- Turns a toothed belt round at the far end of a linear drive.
- Datum: the belt's mid-height on the upright axle.
- Belt: 25 mm wide, 8 mm pitch, teeth inward. The pitch lines of its two runs are 71.3 mm apart; tooth tips lie 3.9 mm inside the pitch line, the back 1.5 mm outside.
- Two bearings 6002 (15 x 32 x 9) sit together on a fixed axle, from -9 to +9 mm. Above them a circlip of 19 mm diameter holds the inner rings.
- Pocket in the beam: 88 mm diameter, floor 19 mm below the datum, open at the top.
- Pull: up to 1,220 N in each run; 300 rpm; starts and stops all day.
- Indoor dust. 200 a year.

This wheel only guides, so it needs no teeth. Tooth tips run on a plain track of 31.75 mm radius, which is the pitch radius of 35.65 less 3.9 and keeps both runs parallel.

- Track 27 mm wide, 2 mm more than the belt. Flanges 1.5 mm thick and 76 mm across stand 0.85 mm above the belt's back and clear the pocket by 6 mm.
- The outer rings turn under a steady pull, so they must not creep. The bore is 31.98 mm, a press fit.
- Both bearings go in from below against a lip at the top. Its 27 mm opening backs the ring by 2.5 mm and clears the circlip.

With 2.4 kN spread over two bearings, aluminium is strong enough, and it adds little inertia to a drive that reverses constantly. Seat, lip and track are turned in one chucking, so the belt runs true to the bearings.

The model, in CadQuery:

```python
"""Idler."""

import math
import cadquery as cq

BELT_PITCH = 8
PULLEY_TEETH = 28
BELT_LAND = 0.7
BELT_TOOTH = 3.2
PULLEY_R = PULLEY_TEETH * BELT_PITCH / 2 / math.pi
PULLEY_FACE = 27
PULLEY_FLANGE = 1.5
BEARING_D = 32
BEARING_W = 9
IDLER_SEAT_D = BEARING_D - 0.02  # N7

IDLER_R, IDLER_FLANGE_R, IDLER_LIP_R, IDLER_H = round(PULLEY_R - BELT_LAND - BELT_TOOTH, 2), 38, 13.5, PULLEY_FACE + 2 * PULLEY_FLANGE

face, end, seat = PULLEY_FACE / 2, IDLER_H / 2, IDLER_SEAT_D / 2

idler = (
    cq.Workplane("XZ")
    .polyline([
        (seat + 0.5, -end), (IDLER_FLANGE_R, -end), (IDLER_FLANGE_R, -face), (IDLER_R, -face),
        (IDLER_R, face), (IDLER_FLANGE_R, face), (IDLER_FLANGE_R, end),
        (IDLER_LIP_R, end), (IDLER_LIP_R, BEARING_W), (seat, BEARING_W), (seat, 0.5 - end),
    ])
    .close()
    .revolve(360, (0, 0, 0), (0, 1, 0))
)

result = idler
```
